The crank of a calculating machine may start either way from home, but must then go right round. This piece blocks any turning back.

- A ratchet turns with the crank: 40 teeth, module 1, tip radius 21 mm, 2.28 mm thick. Five teeth are missing, which leaves a 45 degree gap. Its floor is flat, 16 mm from the axis at the ends and 14.8 mm in the middle. At home the gap faces this piece.
- Pivot: a fixed 5.95 mm stud, 33 mm from the crank axis.
- A light tension spring (0.35 mm wire, loops 3.7 mm inside) runs to a fixed pin 28 mm from the stud, square to the line from stud to crank axis.
- The ratchet floats 0.1 mm endways, either way. The pawl is centred on it when against the stud's shoulder, and floats up to 0.2 mm away from there.
- Someone may push back with 1,060 N mm at the crank.
- Oiled, indoors. Quantity: 120 a year.

The piece has to block both directions, so its nose is symmetrical: 15 mm long, with a square end. On the line to the axis the end reaches 18 mm radius. That clears the middle of the gap's floor by 3.2 mm but is 3 mm too long to pass the teeth. It leans with the turn, and either corner props the ratchet if it comes back.

The strut line passes at least 8 mm from the crank axis, even with the corner at a tooth's root. The push is then at most 1,060 / 8 = 133 N. It enters at a corner, 1.5 mm off the middle of the 3 x 3.04 mm end, so the stress there peaks at four times the mean: 4 x 133 / (3 x 3.04) = 58 MPa, which is little for this steel. Wear matters more than strength, so it is laser-cut from 450 HB plate and its 6 mm bore is reamed. At 3.04 mm it overlaps the ratchet by 0.38 mm each side, more than the 0.3 mm that the two can float apart.

A tail at right angles holds the spring. Stud, eye and fixed pin lie in line when the nose is upright, so the spring rights it from either side. The web outside the eye is 3.4 mm across its corners and passes through the loop.

CAD program (FreeCAD, mm):

```python
"""Pawl. Its square end is too long to swing past the teeth: either corner props them against the turn.
The origin is on the stud's axis; the crank axis is at x = -33."""

import FreeCAD as App
import Part
from FreeCAD import Vector

PIVOT_D = 6
PAWL_L, PAWL_TIP, PAWL_HUB, PAWL_TAIL, PAWL_EYE, PAWL_T = 15, 3, 12, 11, 2, 3.04


def spoke(root, length, tip):
    """An arm on +x that tapers to a round end."""
    sides = Part.makePolygon([
        Vector(length - tip, tip, 0),
        Vector(0, root, 0),
        Vector(0, -root, 0),
        Vector(length - tip, -tip, 0),
    ])
    end = Part.Arc(
        Vector(length - tip, -tip, 0), Vector(length, 0, 0), Vector(length - tip, tip, 0)
    ).toShape()
    return Part.Face(Part.Wire(sides.Edges + [end])).extrude(Vector(0, 0, PAWL_T))


hub = Part.makeCylinder(PAWL_HUB / 2, PAWL_T)
arm = Part.Face(Part.makePolygon([
    Vector(0, -PAWL_TIP, 0),
    Vector(0, PAWL_TIP, 0),
    Vector(-PAWL_L, PAWL_TIP / 2, 0),
    Vector(-PAWL_L, -PAWL_TIP / 2, 0),
    Vector(0, -PAWL_TIP, 0),
])).extrude(Vector(0, 0, PAWL_T))
tail = spoke(PAWL_HUB / 3, PAWL_TAIL, 1.25 * PAWL_EYE)
tail.rotate(Vector(0, 0, 0), Vector(0, 0, 1), 90)

pivot = Part.makeCylinder(PIVOT_D / 2, PAWL_T)
eye = Part.makeCylinder(PAWL_EYE / 2, PAWL_T, Vector(0, PAWL_TAIL - 1.25 * PAWL_EYE, 0))

result = hub.fuse(arm).fuse(tail).cut(pivot).cut(eye).removeSplitter()
Part.show(result)
```
